Along the left flank of a robotic mower, a bumper rail keeps walls and posts away from the body and wheels; the mower weighs 17.6 kg and moves at 0.4 m/s. Taking x aft from the front axle, y outward from the middle and z from the ground, the rail hangs under a flat face at z 55 on 4.2 mm screws at x 178 and 278, y 226, which also hold a guard plate against its underside at z 52. The body's flank runs from y 247 at x 155 to y 235 at x 309, the wheels reach y 221 and end at x 85 and begin again at x 345, and the rail must stay within y 285. Yearly need: 50,000, for wet outdoor use.

It will be scraped and knocked all its life, so I choose PP, which bends and recovers and takes up no water. It is injection moulded.

The section is an L. A 3 mm foot lies between the face above and the guard plate below and holds both screws. An upright band, about 3.3 mm thick at its foot and drafted to 2.9 mm at z 68 and 2.6 mm at its highest, stands clear of the flank and can give before it touches.

In plan the rail runs out to about y 256 near the front and tapers back to 237. An obstacle therefore meets a slanted face and pushes the mower aside. The ends reach x 70 and 353, so they overlap the wheels by 15 and 8 mm, and a post can't slip in between. Most of the band is only 16 mm high; near both ends it rises to z 81 or 82, close to the wheels.

The part in CadQuery (millimetres):

```python
"""Left rail. x runs aft from a point 9 mm ahead of the front axle, the mower's left is -y, and z is the height above the ground."""

import math
import cadquery as cq

SKID_Z = 55
RAIL_SCREWS = [(187, 226), (287, 226)]
RAIL = [(84, 228), (146, 257), (362, 237)]  # x, y of its outer face
RAIL_Z, RAIL_TOP, RAIL_FINS = 52, 68, [(85, 99, 130, 136, 81), (317, 323, 353, 362, 82)]  # x at foot, top, top and foot of each fin, its height


def bends(corners):
    """Each corner with its radius and the directions back to the corner before and on to the one after."""
    found = []
    for before, here, after in zip(corners[-1:] + corners[:-1], corners, corners[1:] + corners[:1]):
        at, r = cq.Vector(*here[:2]), here[2] if len(here) > 2 else 0
        found.append((at, r, (cq.Vector(*before[:2]) - at).normalized(), (cq.Vector(*after[:2]) - at).normalized()))
    return found


def outline(plane, corners):
    """A closed wire on a workplane through corners (x, y) or (x, y, radius)."""
    for k, (at, r, back, on) in enumerate(bends(corners)):
        half = back.getAngle(on) / 2
        start = at + back * (r / math.tan(half))
        plane = plane.lineTo(start.x, start.y) if k else plane.moveTo(start.x, start.y)
        if r:
            middle = at + (back + on).normalized() * (r / math.sin(half) - r)
            end = at + on * (r / math.tan(half))
            plane = plane.threePointArc((middle.x, middle.y), (end.x, end.y))
    return plane.close()


def inset(corners, by):
    """The corners of a clockwise outline whose sides have moved inward."""
    moved = []
    for at, r, back, on in bends(corners):
        cross = back.x * on.y - back.y * on.x
        corner = at + (back + on) * (by / cross)
        moved.append((corner.x, corner.y, r and r - math.copysign(by, cross)))
    return moved


def drafted(corners, start, end, draft):
    """The clockwise outline carried from one height to another, narrowing by the draft on the way."""
    rise = end - start
    foot = outline(cq.Workplane("XY", origin=(0, 0, start)), corners)
    top = inset(corners, rise * math.tan(math.radians(draft)))
    return outline(foot.workplane(offset=rise), top).loft(ruled=True)


(x0, y0), (x1, y1), (x2, y2) = RAIL
rail = drafted([(x0, y0), (x1, y1, 25), (x2, y2), (x2, y2 - 3.3), (x1 + 0.6, y1 - 3.4, 22), (x0, y0 - 3.6)], RAIL_Z, 86, 0.7)

(a, b, c, d, front), (e, f, g, h, rear) = RAIL_FINS
edge = [(a - 1, RAIL_Z - 1), (h + 0.4, RAIL_Z - 1), (g, rear, 4), (f, rear, 4), (e, RAIL_TOP, 3), (d, RAIL_TOP - 1, 3),
        (c, front, 4), (b, front, 4), (a + 4, RAIL_Z + 4), (a - 0.8, RAIL_Z + 4)]
rail = rail.intersect(outline(cq.Workplane("XZ", origin=(0, 260, 0)), edge).extrude(60))

first, last = RAIL_SCREWS[0][0] - 14, RAIL_SCREWS[1][0] + 14
flange = [(x0 + 1.5, y0 - 0.5), (x0 + 4, y0 - 7, 2), (x1 + 4, 240, 20), (first, 219, 5), (last, 219, 5),
          (322, y2 - 5, 5), (x2 - 2, y2 - 5), (x2 - 2, y2 - 1.5), (x1, y1 - 2.4)]
rail = rail.union(outline(cq.Workplane("XY", origin=(0, 0, RAIL_Z)), flange).extrude(SKID_Z - RAIL_Z))

toe = [(x0 - 5, y0 - 2.6, 1), (x0 + 3, y0 + 1.2), (x0 + 3, y0 - 2.2), (x0 - 5, y0 - 6, 1)]
rail = rail.union(drafted(toe, RAIL_Z, RAIL_Z + 3.5, 1))

rail = rail.cut(cq.Workplane("XY", origin=(0, 0, RAIL_Z)).pushPoints(RAIL_SCREWS).circle(4.6 / 2).extrude(3))

result = rail.mirror("XZ")
```
